The left foot of a wheelchair rider rests on this plate, which folds up by 90 degrees about a pin. The datum is where the pin's axis meets that of its 17.9 mm stem, 91 mm above the floor; the stem leans back 10 degrees, the pin points rearward at right angles to it, and its 15.95 mm journal runs from 19 to 88 mm, the last millimetre of which belongs to a spring. When down, the plate must stop against the stem, carry 1,000 N in its middle and clear the floor by 50 mm; the chair's middle is 183 mm inboard, a caster sweeps 85 mm round a vertical axis 194 mm behind and 54 mm outboard, and 10 a year are used in rain.

Hinge barrel, tread, stiffening and stop all belong together, and ten a year don't pay for a mould. Sintered PA12 makes them as one piece that water doesn't harm.

The tread is 9 mm thick and reaches 160 mm inboard. With 1,000 N at 85 mm, the bending 20 mm from the pin is 65 N m. A belly under the tread doubles the depth to 18 mm there, for about 14 MPa; PA12 breaks at around 45. Beyond 60 mm the belly tapers away as the bending falls.

The barrel is 34 mm across, with almost 9 mm of wall round a 16.3 mm bore. Its length of 68 mm leaves the spring its millimetre. A heel, hollowed to the stem's radius, spreads the stop's 3.3 kN.

Toward the rear, where the leaning plate hangs lowest, the underside is cut level with the floor, 51 mm above it.

The part in OpenSCAD (millimetres):

```openscad
// Left footplate. The origin is where the pin's axis meets the stem's; Z runs up the leaning stem, and the pin points along -X.

$fn = 96;
eps = 0.01;

RAKE = 10;
FOOT_STEM_D = 18;
PIN_COLLAR_L = 10;
BARREL_D = 34;
BARREL_L = 68;
JOURNAL_D = 16;
BARREL_AT = FOOT_STEM_D / 2 + PIN_COLLAR_L;
TREAD_X = [-96, 26];
TREAD_Y = 160;
TREAD_Z = [-23, -14];
BELLY_Z = -32;  // under the tread, and where it begins to taper
BELLY_Y = 60;

FOOT_STEM_R = (FOOT_STEM_D - 0.1) / 2;

rear = TREAD_X[0];
front = TREAD_X[1];
low = TREAD_Z[0];
high = TREAD_Z[1];
edge = FOOT_STEM_R;

// Extrudes a (y, z) profile from x = a to x = b.
module along_x(a, b) {
    translate([a, 0, 0])
        rotate([90, 0, 90])
            linear_extrude(height = b - a)
                children();
}

// The tread's outline: sharp towards the stem, round at the far end.
module tread_outline(r = 16) {
    near = [
        [rear, BARREL_D / 2],
        [rear + 12, edge + 0.5],
        [front - 8, edge + 0.5],
        [front, 40]
    ];
    far = [[front - 4, TREAD_Y], [rear + 6, TREAD_Y]];
    hull() {
        polygon(near);
        offset(r = r) offset(delta = -r) polygon(concat(near, far));
    }
}

module tread(c = 1.5) {
    hull() {
        translate([0, 0, low])
            linear_extrude(height = high - low - c)
                tread_outline();
        translate([0, 0, high - eps])
            linear_extrude(height = eps)
                offset(delta = -c) tread_outline();
    }
}

// the barrel and its root
module barrel() {
    along_x(-BARREL_AT - BARREL_L, -BARREL_AT)
        difference() {
            hull() {
                circle(d = BARREL_D);
                translate([-19, low + 4]) circle(r = 4);
                translate([34, low + 4]) circle(r = 4);
            }
            circle(r = JOURNAL_D / 2 + 0.15);
        }
}

// the belly, let into the tread
module belly() {
    along_x(rear + 12, front - 10)
        polygon([
            [edge + 2, low + 1],
            [edge + 2, BELLY_Z],
            [BELLY_Y, BELLY_Z],
            [TREAD_Y - 8, low],
            [TREAD_Y - 8, low + 1]
        ]);
}

// the heel, hollowed to rest against the stem
module heel() {
    difference() {
        translate([-12, edge - 3, BELLY_Z])
            cube([24, 13, low + 3 - BELLY_Z]);
        translate([0, 0, BELLY_Z - 1])
            cylinder(r = edge, h = low + 3 - BELLY_Z + 2);
    }
}

module right_footplate() {
    difference() {
        union() {
            tread();
            barrel();
            belly();
            heel();
        }
        // level, 51 over the floor
        translate([rear, 0, low - 0.5])
            rotate([0, RAKE, 0])
                translate([-50, -50, -40])
                    cube([250, TREAD_Y + 100, 40]);
    }
}

mirror([0, 1, 0]) right_footplate();
```
